- Fixed half of a drone arm's sideways fold; 1,800 a year. Datum: arm axis where the moving half begins; x outward, y left, z up.
- Inboard is a 40 mm tube ending at x = -24, with vertical 4.5 mm cross holes at x = -40 and -62.
- The pivot is a vertical 6 mm shoulder screw at (-16, -33). The moving half's knuckle, 27.8 mm high with its bushes, swings 115° clockwise on it.
- Shut, the two halves form one round end from x = 0 to 30, tapering from 51 to 48 mm, inside a screwed collar. They meet on y = 0.06 (x - 15); this half takes the +y side.
- A holder for the neighbouring arm, 28 mm high, sits on vertical M3 bolts at (-21.4, 32.7) and (-8.6, 35.4).
- A 10 mm bundle of leads passes through.
- The rotor lifts 150 N at x = 449. Rain, 0 to 40 °C.

At the datum the arm bends with 150 x 0.449 = 67 N·m, and the shape has to pass that from a round end into a tube. PA6-GF30, injection moulded, gives socket, lugs and taper in one piece. The mould parts at the arm's mid-height, and side cores form the socket, the sloping face and the lug gaps.

The socket holds 50 mm of tube for bonding. Flat seats 45 mm apart at the cross holes let a pin of that length take the bolts' squeeze instead of the tube.

The lugs stand 14 to 25 mm above and below the axis, which leaves 28 mm between them for knuckle and holder. They are hollowed over a 4 mm floor to walls that the draft thins from 2.5 mm at the floor to 2.2 mm at the rim, with a 12 mm boss round the pivot. A window in the sleeve lets the moving half's link pass.

The tapered tongue ends 0.3 mm short of 30 mm, so the collar closes the sloping faces before the tip touches.

The part in build123d (millimetres):

```python
"""Inner hinge."""

import math
from build123d import *

DRAFT = 1
CORE_DRAFT = 0.6  # ribs and bores
CLEAR = {2.5: 2.9, 3: 3.4, 4: 4.5, 5: 5.5}  # ISO 273 clearance holes
TUBE_D = 40
PIVOT = (-16, -33)  # from the flange's outer face, x = 0, and the arm axis
SLEEVE_D = 47
SLEEVE_L = 74
THREAD_D = 48
TONGUE_L, TONGUE_D, SCARF = 30, 51, 0.06  # the halves overlap on a sloping scarf, which the collar squeezes shut on a 1:10 taper
SLEEVE_STOP = 24
FLANGE_D, FLANGE_T = 56, 3.5
LUG_BACK, LUG_REACH, LUG_GAP, LUG_TOP = 30, 43, 14, 25
SHOULDER_D = 6
PIVOT_SEAT = 20
CROSS_BOLTS, CROSS_SEAT = (-62, -40), 22.5
LIMITER = (4.5, 0.5, 2 * CROSS_SEAT)  # ISO 13337 pins round the cross bolts keep them from crushing the tube: diameter, wall, length
CLIP_AT = (-15, 34)
CLIP_ANGLE = 12
CLIP_BOLTS = (-6.5, 6.5)


def tan(degrees):
    return math.tan(math.radians(degrees))


def polar(r, angle, side=0):
    """The point r along a ray at that angle, and side to the left of it."""
    c, s = math.cos(math.radians(angle)), math.sin(math.radians(angle))
    return (r * c - side * s, r * s + side * c)


def ring_of(r, count, start=0):
    return [polar(r, start + 360 * k / count) for k in range(count)]


def outline(points, plane=Plane.XY):
    """A closed polygon as a face on that plane."""
    return plane * Face(Wire.make_polygon(points))


def inset(points, by):
    """An anticlockwise polygon with every side moved inward."""
    moved = []
    for before, here, after in zip(points[-1:] + points[:-1], points, points[1:] + points[:1]):
        a, b = (Vector(here) - Vector(before)).normalized(), (Vector(after) - Vector(here)).normalized()
        way = Vector(-a.Y - b.Y, a.X + b.X) * (by / (1 + a.dot(b)))
        moved.append((here[0] + way.X, here[1] + way.Y))
    return moved


def drafted(points, z0, z1, angle):
    """A prism on that polygon which narrows from z0 to z1 by its draft."""
    foot = [(x, y, z0) for x, y in points]
    head = [(x, y, z1) for x, y in inset(points, abs(z1 - z0) * tan(angle))]
    sides = [[foot[k - 1], foot[k], head[k], head[k - 1]] for k in range(len(points))]
    return Solid(Shell([Face(Wire.make_polygon(face)) for face in (foot, head, *sides)]))


def pin(d, z0, z1, angle=DRAFT):
    """A boss or core pin: d across at z0, widening toward z1 by its draft."""
    with BuildPart() as cone:
        revolve(outline([(0, z0), (d / 2, z0), (d / 2 + abs(z1 - z0) * tan(angle), z1), (0, z1)], Plane.XZ), Axis.Z)
    return cone.part


def socket_profile(d, floor, mouth):
    """Half section, as (along, radius), of a drafted socket for a bonded tube, with its lead-in."""
    way = math.copysign(1, mouth - floor)
    r = d / 2 + 0.05
    wide = r + abs(mouth - floor) * tan(CORE_DRAFT)
    return [(floor, r), (mouth - way * 0.6, wide), (mouth, wide + 0.5)]


CLIP_HOLES = [(CLIP_AT[0] + polar(u, CLIP_ANGLE)[0], CLIP_AT[1] + polar(u, CLIP_ANGLE)[1]) for u in CLIP_BOLTS]


def scarf(x):
    """Where the two hinge halves meet, across the arm."""
    return (x - TONGUE_L / 2) * SCARF


def taper(x):
    """Radius of the two closed hinge halves, and of the collar's bore on them."""
    return (TONGUE_D - (TONGUE_D - THREAD_D) * x / TONGUE_L) / 2


def lug_gap(side):
    """Section, across the arm, of the drafted gap between the upper and the lower lug on that side."""
    rise = lambda y: LUG_GAP + (y - 27) * tan(CORE_DRAFT)
    return [(side * 8, -rise(8)), (side * 60, -rise(60)), (side * 60, rise(60)), (side * 8, rise(8))]


LUG_PLAN = [(-LUG_BACK, -26), (-25, -LUG_REACH), (-7, -LUG_REACH), (-1, -34), (-1, LUG_REACH), (-27, LUG_REACH - 3), (-LUG_BACK, 26)]
INNER_PASSAGE = [(-SLEEVE_STOP, 18.5), (-SLEEVE_STOP + 2, 20.1), (TONGUE_L, 20.7)]
END_PLAY = 0.3  # between the tip of each half and the other's shoulder
TONGUE_TIP = TONGUE_L - END_PLAY
WINDOW_BACK = -21  # the outer half's link passes the barrel in front of this

with BuildPart() as lug:
    add(drafted(LUG_PLAN, 0, LUG_TOP, DRAFT))
    add(drafted(inset(LUG_PLAN, 2.8), LUG_GAP + 4, LUG_TOP, -DRAFT), mode=Mode.SUBTRACT)
    with Locations(PIVOT):
        add(pin(12, PIVOT_SEAT, LUG_GAP))
    with Locations(*CLIP_HOLES):
        add(pin(10.8, LUG_TOP, LUG_GAP))
    for side in (-1, 1):
        extrude(outline(lug_gap(side), Plane.YZ), 40, both=True, mode=Mode.SUBTRACT)
with BuildPart() as window:
    extrude(outline(lug_gap(-1), Plane.YZ), 40, both=True)
    extrude(outline([(WINDOW_BACK, 0), (WINDOW_BACK - 2, -60), (5, -60), (5, 0)]), 20, both=True, mode=Mode.INTERSECT)
with BuildPart() as hinge:
    revolve(outline([(-SLEEVE_L, 0), (-SLEEVE_L, SLEEVE_D / 2), (-LUG_BACK - 4, SLEEVE_D / 2), (-LUG_BACK - 2, THREAD_D / 2), (-FLANGE_T - 1, THREAD_D / 2), (-FLANGE_T + 0.5, FLANGE_D / 2),
                     (0, FLANGE_D / 2), (0, taper(0)), (TONGUE_TIP, taper(TONGUE_TIP)), (TONGUE_TIP, 0)]), Axis.X)
    extrude(outline([(0, scarf(0)), (TONGUE_L, scarf(TONGUE_L)), (TONGUE_L, -30), (0, -30)]), 30, both=True, mode=Mode.SUBTRACT)
    add(window.part, mode=Mode.SUBTRACT)
    add([lug.part, lug.part.mirror(Plane.XY)])
    revolve(outline([(-SLEEVE_L, 0), *reversed(socket_profile(TUBE_D, -SLEEVE_STOP, -SLEEVE_L)), *INNER_PASSAGE, (TONGUE_L, 0)]), Axis.X, mode=Mode.SUBTRACT)
    for way in (1, -1):
        with Locations(*[(x, 0) for x in CROSS_BOLTS]):
            add(pin(8, way * CROSS_SEAT, way * 30, 10), mode=Mode.SUBTRACT)
            add(pin(LIMITER[0] + 0.1, way * 18, way * 30, CORE_DRAFT), mode=Mode.SUBTRACT)
        with Locations(*CLIP_HOLES):
            add(pin(CLEAR[3] - 0.2, way * 12, way * 30, CORE_DRAFT), mode=Mode.SUBTRACT)
        with Locations(PIVOT):
            add(pin(SHOULDER_D, way * 12, way * 30, CORE_DRAFT), mode=Mode.SUBTRACT)
    with Locations(*CLIP_HOLES):  # wells for the heads, traps for the M3 nuts
        add(pin(6, CROSS_SEAT, 30), mode=Mode.SUBTRACT)
        add(drafted(ring_of(3.3, 6), -CROSS_SEAT, -30, -DRAFT), mode=Mode.SUBTRACT)

result = hinge.part
```
